Please design the hub that joins a gearmotor's shaft to a track sprocket. Torque reaches 0.44 N m in both directions, with frequent reversals. Datum z = 0 is the inboard face of the sprocket's first disc; +z points away from the motor.

The shaft is 6 mm, with one flat 2.5 mm from its axis, and ends at z +5 with a 0.7 mm chamfer. The motor's boss ends at z −10. The disc is 1.9 mm thick with a 9.7 mm centre hole. Four hexagon spacers, 4.7 mm across flats, stand on it at 8 mm radius, 90° apart. Their M3 studs are 6 mm long and pass through the disc towards the hub. The track runs outside 15 mm radius.

The sprocket has to sit at the right depth on the shaft without measuring, and come off for repairs. 1,000 a year, in dry rooms with dust.

The hub must centre the disc, take the studs and find its own depth. I turn it from 6061-T6 bar. The body is 22 mm in diameter and 9 mm long, which leaves 1 mm to the motor's boss. A 9.5 mm pilot, 8 mm long, centres the disc and fits between the spacers.

The 6 mm bore is reamed and continues into the pilot. Its flat floor at z +5 stops on the shaft's end, so depth needs no gauge. The last 0.5 mm before the floor is left unreamed at 5.8 mm; the shaft's chamfer, 5.6 mm across where it enters, clears it. A 3 mm hole through the floor lets air out as the hub slides on.

Two radial M4 threads at 90° take set screws, one on the flat and one on the round. At the 3 mm shaft radius, 0.44 N m is 147 N. They lie halfway between the four M3 threads, with about 2 mm of metal to each. The studs engage 4.1 mm after passing the disc.

The model, in CadQuery:

```python
"""Drive hub."""

from math import cos, radians, sin
import cadquery as cq

SHEET = 1.9
TRACK_Y, FRAME_Y = 113, 86  # middle of a track; outer face of a frame
SPROCKET_GAP = 22
SPROCKET_SCREW_R = 8
SPROCKET_SCREW_ANGLES = (45, 135, 225, 315)
HUB_D, HUB_L, HUB_PILOT_D, HUB_PILOT_L, HUB_VENT, SET_SCREW_Z = 22, 9, 9.5, 8, 3, -4.5
HUB_Y = TRACK_Y - SPROCKET_GAP / 2 - SHEET
SHAFT_D = 6
SHAFT_L = 21
MOTOR_Y = FRAME_Y - SHEET
HUB_FLOOR, HUB_UNREAMED = MOTOR_Y + SHAFT_L - HUB_Y, (SHAFT_D - 0.2, 0.5)  # the floor of the hub's bore stops on the shaft's end


def polar(r, angle, about=(0, 0)):
    return about[0] + r * cos(radians(angle)), about[1] + r * sin(radians(angle))


hub = (
    cq.Workplane("XY")
    .circle(HUB_D / 2)
    .extrude(-HUB_L)
    .faces(">Z")
    .workplane(origin=(0, 0, 0))
    .circle(HUB_PILOT_D / 2)
    .extrude(HUB_PILOT_L)
    .faces(">Z")
    .workplane(origin=(0, 0, 0))
    .hole(HUB_VENT)
    .faces("<Z")
    .workplane(origin=(0, 0, 0))
    .hole(HUB_UNREAMED[0], HUB_L + HUB_FLOOR)
    .faces("<Z")
    .workplane(origin=(0, 0, 0))
    .hole(SHAFT_D, HUB_L + HUB_FLOOR - HUB_UNREAMED[1])
)
hub = hub.faces("<Z").edges().chamfer(0.4)
hub = hub.faces(">Z").edges(cq.selectors.RadiusNthSelector(-1)).chamfer(0.4)
hub = (
    hub.faces("<Z")
    .workplane(origin=(0, 0, 0))
    .pushPoints([polar(SPROCKET_SCREW_R, a) for a in SPROCKET_SCREW_ANGLES])
    .hole(3)  # M3
)
for plane in ("YZ", "ZX"):
    hub = hub.cut(cq.Workplane(plane, origin=(0, 0, SET_SCREW_Z)).circle(4 / 2).extrude(HUB_D))  # M4

result = hub
```
